This wall closes one side of a walking toy's body round a gear motor 64.3 mm tall. Heights count from the body's underside, x from the motor shaft, which crosses at 15.3 mm with a 10 mm ring turning with it. Front and rear walls, 4 mm MDF centred at x = ±13.35, each bring 13 mm high fingers at 23.5 and 49.5; the 4 mm top and bottom plates, above 68.3 and below 4, have openings 8 mm wide at x = 0. A leg's guide pin, 9.5 x 4 mm, dips 0.5 mm into the wall, travels 15 mm about height 37.3 and leans 20 degrees each way; the motor's 4 mm peg at 26.3 and 4 mm hook at 45.8 reach in too. An arm is locked on by a flat key, 16.5 x 4 mm, at 61.3. It's assembled dry by children; our laser shop needs 6,000 a year.

Everything this wall meets is flat board or a hole straight through, so I cut it from the same 4 mm MDF by laser. It is 30.7 mm deep, flush with the outer faces of front and rear walls. Their fingers enter notches open at the edges, and a crush rib on each flank narrows every notch by 0.35 mm, which holds without glue despite small errors in kerf. An 8 mm tab at each end goes through top and bottom.

The shaft hole is 11 mm, which leaves the ring 0.5 mm all round. One upright window, 28 x 7.8 mm, serves the guide pin, the peg and the hook. At either end of its stroke the pin still has about 1.2 mm free. Between hole and window 2.5 mm of board remains.

The key's slot has ribs on its ends and two on each face, so the key can't rock and let the arm droop.

The part in build123d (millimetres):

```python
"""Torso side, lying flat: heights run along +Y from the body's underside, and the middle of the board is at Z = 0."""

from build123d import *

T = 4  # slots follow the thickness of each batch of board
GRIP = 0.35  # two crush ribs narrow a slot by this; 0.15 is left when slot and tab are each 0.1 off
FACE_GRIP = 0.2  # ribs that bear on a face which the laser has not cut; 0.1 is left at worst
RIB_R, LIGHT_RIB_R, RIB_INSET = 2, 1, 1.5  # the light ribs are those on a board's faces
EASE, LEAD_IN = 0.1, 0.5  # clearance beside the ribs, and the chamfer of every tab
FREE_FIT, MOTOR_FIT = 0.5, 0.2  # all round the crank's spacer, and across the motor's room
TAB = 8
CASE_W = 22.5
CASE_NOSE = 11.3
CASE_TOP = 25.7
STRAP_T = 0.5
CAN_L = 20
CAP_L = 4.5
BOSS_L = 2.3
MOTOR_TOP = CASE_TOP + CAN_L + CAP_L + BOSS_L
ROOM_D = CASE_W + MOTOR_FIT
FINGER = 13
ROOM_H = CASE_NOSE + MOTOR_TOP + STRAP_T  # top and bottom both bear on the motor
TORSO_D = ROOM_D + 2 * T
TORSO_H = ROOM_H + 2 * T
SHOULDER = T + ROOM_H
FINGERS_AT = (T + 1.5 * FINGER, T + 3.5 * FINGER)
SHAFT_AT = T + CASE_NOSE
SPACER_D = 10
SHAFT_HOLE = SPACER_D + 2 * FREE_FIT  # the crank's spacer turns clear in it
GUIDE_W, WINDOW_L, WINDOW_AT = 7.8, 28, SHAFT_AT + 22  # the guide pin's stroke leaves 1.2 free at each end
KEY_AT = SHOULDER - 7
KEY_W = 16.5


def ribbed(width, length, grip=GRIP, rib_r=RIB_R, ease=EASE):
    """A slot for a tab of this width along X, with a crush rib on each flank."""
    with BuildSketch() as slot:
        Rectangle(width + ease, length)
        with GridLocations(width - grip + 2 * rib_r, 0, 2, 1):
            Circle(rib_r, mode=Mode.SUBTRACT)
    return slot.sketch


def mortise(width, grip=GRIP):
    """A closed slot for a tenon of this width along X: a rib on each of its edges, and two on each face so that it cannot rock."""
    with BuildSketch() as slot:
        add(ribbed(width, T + EASE, grip))
        with GridLocations(width - 2 * RIB_INSET, T - FACE_GRIP + 2 * LIGHT_RIB_R, 2, 2):
            Circle(LIGHT_RIB_R, mode=Mode.SUBTRACT)
    return slot.sketch


def tabs(length, width):
    """A strip along X whose two ends are tabs, with their lead-ins."""
    with BuildSketch() as strip:
        Rectangle(length, width)
        chamfer(strip.vertices(), LEAD_IN)
    return strip.sketch


with BuildPart() as side:
    with BuildSketch():
        with Locations((0, TORSO_H / 2)):
            Rectangle(TORSO_D, ROOM_H)
            add(tabs(TORSO_H, TAB), rotation=90)
        with Locations(*[(s * (ROOM_D + T) / 2, at) for s in (-1, 1) for at in FINGERS_AT]):
            add(ribbed(FINGER, T), rotation=90, mode=Mode.SUBTRACT)
        with Locations((0, SHAFT_AT)):
            Circle(SHAFT_HOLE / 2, mode=Mode.SUBTRACT)
        with Locations((0, WINDOW_AT)):  # takes the guide pin, and the motor's peg and strap hook
            SlotOverall(WINDOW_L, GUIDE_W, rotation=90, mode=Mode.SUBTRACT)
        with Locations((0, KEY_AT)):
            add(mortise(KEY_W), mode=Mode.SUBTRACT)
    extrude(amount=T / 2, both=True)

result = side.part
```
